Black mesh vent in a white car hood, whose left half is also a robot's shin.

- Datum: X from the midplane, Y from nose to tail, Z up from the road, mm.
- Hood: a skin 1.2 thick, gently domed, with a four-sided window at X/Y 11.4/43.8, 19.9/46.6, 19.2/72.8 and 13.4/70.8.
- Shin back: closes the shin from below after the vent is in. Its floor is at Z 15.2; a guide rail at X 17.6 to 19.1, Y 59.4 to 69.8 has its top at Z 24.
- Knee link: slides between the two. It fills X 8.9 to 17.3 from Y 46 up, to Z 27, and X 6.5 to 19.7 from Y 64.5 up, between Z 28 and 29.5.
- A finger may press the mesh with 10 N; it must neither fall in nor come out.

The vent is put in from behind and trapped, so it needs no screw or glue. A flange wider than the window lies under the hood's skin and stops it from coming out. Three legs on the shin back stop it from being pushed in.

The legs go where the knee link never does. One stands ahead of the link at Y 44.3 to 45.5. One is beside it at X 3.6 to 5.6, tied to the plate by a rib that crosses 0.5 mm above the link. The short third one stands on the guide rail and ends at Y 64, just before the link widens.

The long legs are 2 x 1.2 mm and about 15 mm high. They buckle at π² x 2200 x 0.29 / 15² = 28 N, well over a finger's 10 N.

The plate lies 0.4 mm below the hood's surface and is 1.8 mm thick. The mesh is diamonds 0.4 mm deep rather than holes, so the shin stays closed. It is black ABS, moulded along Z.

The part in build123d (millimetres):

```python
"""Left vent."""

import math
from functools import cache
from build123d import *

WALL, DRAFT, FINE_DRAFT = 1.2, 1, 0.6
KNEE_AT = (75, 24)
THIGH_HALF = 5.5
SHIN_BACK_Z = 14
HOOD_CROWN = (-2, 12, 22, 30), [(37, 29.8, 29.6, 28.6, 26), (47, 32.8, 32.5, 31.2, 28.6), (58, 34.6, 34.1, 32.6, 29.6), (70, 35.3, 34.6, 32.6, 28.8), (80, 35.1, 34.3, 32, 27.4)]
VENT_PLAN = [(11.4, 43.8), (19.9, 46.6), (19.2, 72.8), (13.4, 70.8)]
VENT_FLANGE = [(10.7, 42.9), (20.2, 45.9), (20.2, 73.8), (12.7, 71.4)]
VENT_LEGS = (11.5, 13.5, 44.3, 45.5), (3.6, 5.6, 67.4, 68.6)  # ahead of the knee link and beside it
VENT_SIDE_LEG = 18.1, 19.3, 59, 64  # on the shin back's guide
VENT_RIB_END, VENT_RIB_Z = 19, KNEE_AT[1] + THIGH_HALF + 0.5  # from the rear leg across the knee link
GUIDE_TOP = 24
CUT = Mode.SUBTRACT
PLAN = Plane.XY


def inset(points, by):
    """The outline moved inward; round corners keep their centres."""
    spots = [Vector(*p[:2]) for p in points]
    hand = math.copysign(1, sum(a.cross(b).Z for a, b in zip(spots, spots[1:] + spots[:1])))
    moved = []
    for k, point in enumerate(points):
        come, go = (spots[k] - spots[k - 1]).normalized(), (spots[(k + 1) % len(spots)] - spots[k]).normalized()
        spot = spots[k] + Vector(0, 0, hand).cross(come + go) * (by / (1 + come.dot(go)))
        bulge = math.copysign(1, hand * come.cross(go).Z)
        moved.append((spot.X, spot.Y, *[max(r - by * bulge, 0.3) for r in point[2:]]))
    return moved


def outline(points, plane=PLAN, level=0):
    """The closed wire through the corners."""
    spots = [plane.from_local_coords((*p[:2], level)) for p in points]
    corners = []
    for k, point in enumerate(points):
        here = spots[k]
        if len(point) == 2:
            corners.append((here, None, here))
            continue
        back, on = spots[k - 1] - here, spots[(k + 1) % len(spots)] - here
        half = math.radians(back.get_angle(on)) / 2
        reach = min(point[2] / math.tan(half), 0.49 * back.length, 0.49 * on.length)
        middle = here + (back.normalized() + on.normalized()).normalized() * (reach * (1 - math.sin(half)) / math.cos(half))
        corners.append((here + back.normalized() * reach, middle, here + on.normalized() * reach))
    edges = []
    for (start, middle, end), following in zip(corners, corners[1:] + corners[:1]):
        if middle is not None:
            edges.append(Edge.make_three_point_arc(start, middle, end))
        edges.append(Edge.make_line(end, following[0]))
    return Wire(edges)


def block(points, start, end, wall=0, draft=DRAFT, plane=PLAN):
    """An extrusion that has the outline, less wall, at start and narrows toward end by the draft."""
    first = outline(inset(points, wall), plane, start)
    if not draft:
        return Solid.extrude(Face(first), plane.z_dir * (end - start))
    return Solid.make_loft([first, outline(inset(points, wall + abs(end - start) * math.tan(math.radians(draft))), plane, end)], ruled=True)


def upright(points, start=-10, end=70, wall=0):
    """A plan extruded along Z without draft."""
    return block(points, start, end, wall, 0)


def rect(u0, u1, v0, v1, *radius):
    return [(u0, v0, *radius), (u1, v0, *radius), (u1, v1, *radius), (u0, v1, *radius)]


def crown(surface, drop=0):
    """All that lies under a smooth surface, given as X places and rows of (Y, heights); from X = 0 it is symmetric."""
    places, rows = surface
    sections = []
    for y, *heights in rows:
        top = list(zip(places, heights))
        top = [Vector(x, y, z - drop) for x, z in ([(-x, z) for x, z in top[:0:-1]] if not places[0] else []) + top]
        corners = [top[-1], Vector(top[-1].X, y, -20), Vector(top[0].X, y, -20), top[0]]
        sections.append(Wire([Edge.make_spline(top, parameters=[p.X for p in top]), *[Edge.make_line(a, b) for a, b in zip(corners, corners[1:])]]))
    return Solid.make_loft(sections)


@cache
def make_left_vent():
    """Goes into the hood's window from behind; one leg stands on the shin back's guide, and two on its floor."""
    plate = block(VENT_PLAN, 28, 36, 0.05, FINE_DRAFT)
    cells = [(12.7 + 2.2 * i + 1.1 * (j % 2), 45.5 + 1.35 * j) for j in range(20) for i in range(4)]
    field = Face(outline(inset(VENT_PLAN, 0.95)))
    front_leg, rear_leg = (block(rect(*plan), SHIN_BACK_Z + WALL, 36, draft=-FINE_DRAFT) for plan in VENT_LEGS)
    rib = block(rect(VENT_LEGS[1][1], VENT_RIB_END, *VENT_LEGS[1][2:]), VENT_RIB_Z, 36, draft=-FINE_DRAFT)
    with BuildPart() as part:
        add(plate & crown(HOOD_CROWN, 0.4))
        add(block(VENT_FLANGE, 23, 36, draft=FINE_DRAFT) & crown(HOOD_CROWN, WALL + 0.05))
        add(crown(HOOD_CROWN, WALL + 1) - block(rect(*VENT_SIDE_LEG), GUIDE_TOP, 34, draft=-FINE_DRAFT), mode=CUT)
        add([support & crown(HOOD_CROWN, WALL + 0.5) for support in (front_leg, rear_leg + rib)])
        diamonds = [upright([(x - 0.8, y), (x, y - 1), (x + 0.8, y), (x, y + 1)], 25, 40) for x, y in cells if field.is_inside((x, y, 0))]
        add(Compound(diamonds) - crown(HOOD_CROWN, 0.8), mode=CUT)
    return part.part


result = make_left_vent()
```
